A rover's battery case is a folded trough, open at both ends, and you close an end. Heights are from the trough's underside. Its floor is 2 thick with a 2 mm inside bend, it is 210 wide inside, and its sides end at 168. A lid comes over the top. Your outer face is flush with the trough's edge. The sides have holes for 4.2 mm tapping screws, 13 long, 10 in from that edge at heights 45, 125 and 160; the top pair also holds the lid. Inside, a fuse holder begins 46 from the edge.

The loaded case weighs up to 20 kg, and two people carry it by its ends in gloves. Allow 250 N a side for a jerk. Splash water and cold are possible. Ten a year.

A hand needs a pocket here, and a pocket in sheet metal would mean a weldment. At ten a year a mould isn't worth cutting, so I print it in PA12, which stands up to knocks.

It is a shallow box, 209 wide and 20 deep, with 3 mm walls. The recess is 160 wide, 78 high at its mouth and 28 deep, room for a gloved hand. Its roof is level, so the fingers lift on a full ledge, while its floor slopes up and leads the hand in. With its own 3 mm wall it reaches 31 inward, 15 short of the fuse holder.

Six blocks take the tapping screws in 3.3 pilot holes, 14 deep. At 250 N each screw carries about 42 N. The lower corners are rounded to 3, to clear the trough's bend. The width has 0.5 of play at each side: a print this long can come out 0.6 over, and at the trough's full 210 it would jam. At 209 it still goes in, and the screws draw the trough's sides in.

The model, in CadQuery:

```python
"""Battery end. Outer face on z = 0, with the recessed grip."""

import cadquery as cq

SIDES = {1: "left", -1: "right"}
PACK_HALF = 107
PACK_H = 168
PACK_SCREW_Z = (45, 125, 160)
PACK_SCREW_IN = 10
PACK_END_PLAY = 0.5  # at each side, for a print that comes out wide; the screws draw the trough's sides in
GRIP_W, GRIP_Z, GRIP_DEPTH = 160, (35, 113), 28
SHEET = 2


def outline(width, low, high):
    """A rectangle from low to high, with rounded corners."""
    return (
        cq.Sketch()
        .push([(0, (low + high) / 2)])
        .rect(width, high - low)
        .reset()
        .vertices()
        .fillet(5)
    )


def grip(grow):
    mouth = outline(GRIP_W + 2 * grow, low - grow, high + grow)
    floor = outline(GRIP_W - 16 + 2 * grow, low + 24 - grow, high + grow)
    return (
        cq.Workplane("XY")
        .placeSketch(mouth, floor.moved(cq.Location(cq.Vector(0, 0, GRIP_DEPTH + grow))))
        .loft()
    )


half, (low, high), wall, deep = PACK_HALF - SHEET - PACK_END_PLAY, GRIP_Z, 3, 2 * PACK_SCREW_IN

end = (
    cq.Workplane("XY")
    .box(2 * half, PACK_H - SHEET, deep, centered=(True, False, False))
    .edges("|Z and <Y")
    .fillet(3)
    .translate((0, SHEET, 0))
)
cavity = (
    cq.Workplane("XY")
    .box(2 * (half - wall), PACK_H - SHEET - 2 * wall, deep, centered=(True, False, False))
    .edges("|Z")
    .fillet(3)
    .translate((0, SHEET + wall, wall))
)
end = end.cut(cavity).union(grip(wall)).cut(grip(0))

for s in SIDES:
    side = cq.Workplane("YZ", origin=(s * half, 0, 0))
    blocks = (
        side.pushPoints([(z, (PACK_SCREW_IN + 6) / 2) for z in PACK_SCREW_Z])
        .rect(12, PACK_SCREW_IN + 6)
        .extrude(-s * 17)
    )
    end = end.union(blocks)

    side = cq.Workplane("YZ", origin=(s * half, 0, 0))
    bores = (
        side.pushPoints([(z, PACK_SCREW_IN) for z in PACK_SCREW_Z])
        .circle(3.3 / 2)
        .extrude(-s * 14)
    )
    end = end.cut(bores)

result = end
```
